- Rear end of a sheet steel box on the side of a milling head. The box shields air valves and their plugs.
- Datum: the lower corner where the box meets the head's cover; sizes run outward and up.
- The box is 168 mm wide. It is 755 mm high at the cover and 686 mm at its outer wall, under a roof sloping 22 degrees. Its sheet is 2 mm thick and ends square.
- Lines enter through this end, close to the cover: a 25 mm coolant hose about 160 mm up, a cable bundle at 360 mm, air and oil hoses at 460 mm.
- They come from a drag chain about 100 mm behind, which stands 137 to 261 mm out, so they bend inward on their way.
- No load but its own weight and the touch of the hoses. Coolant mist.
- 40 a year.

This end must close the box and still let a stiff hose and two bundles swing in from the side. It is a flat 2 mm blank of S235, the same sheet as the box, so it welds on easily. It is laser-cut, then powder coated together with the box.

The outline follows the box but stays 0.5 mm inside it, which leaves a small step for the weld. The opening reaches from 120 to 520 mm up, so all three groups of lines pass with room above and below. It is 148 mm wide, because the lines arrive from further out and need space to bend.

Toward the cover the opening has no edge. Lines that are already plugged in can therefore be laid in from the side, and need not be threaded through a hole. A strip of 19.5 mm remains along the outer wall and ties the upper and lower parts together. All corners of the outline are rounded by 3 mm. The edges themselves stay square through the 2 mm sheet, though, and bare they would chafe a hose that touches them. Push-on PVC edging for 2 mm sheet therefore covers the opening's three sides. It takes about 0.7 m, in three lengths, and is pressed on after coating. It grips some 10 mm deep, for which the 19.5 mm strip has room.

The model, in CadQuery:

```python
"""Valve pod back: the rear end of the box.

x runs outward from the spindle's axis, y to the rear, z up from the spindle's nose.
The brief's datum lies at x = 267, z = 420; the face toward the box is at y = 900.
After coating, push-on edging goes on the opening's three sides.
"""

import math
import cadquery as cq

HOOD_HALF = 265
HOOD_T = 2
POD_OUT = 435
POD_BACK = 900
POD_BOTTOM = 420
POD_TOP = 1175
POD_SLOPE = 22


def tan(angle):
    return math.tan(math.radians(angle))


def pod_section(inset=0):
    eave = POD_TOP - (POD_OUT - HOOD_HALF) * tan(POD_SLOPE)
    return [(HOOD_HALF + HOOD_T, POD_TOP - 1.1 * inset), (POD_OUT - inset, eave - 0.7 * inset), (POD_OUT - inset, POD_BOTTOM + inset), (HOOD_HALF + HOOD_T, POD_BOTTOM + inset)]


back = (
    cq.Workplane("XZ", origin=(0, POD_BACK, 0))
    .polyline([*pod_section(0.5), (HOOD_HALF + HOOD_T, 540), (POD_OUT - 20, 540), (POD_OUT - 20, 940), (HOOD_HALF + HOOD_T, 940)])
    .close()
    .extrude(-HOOD_T)
    .edges("|Y")
    .fillet(3)
)

result = back
```
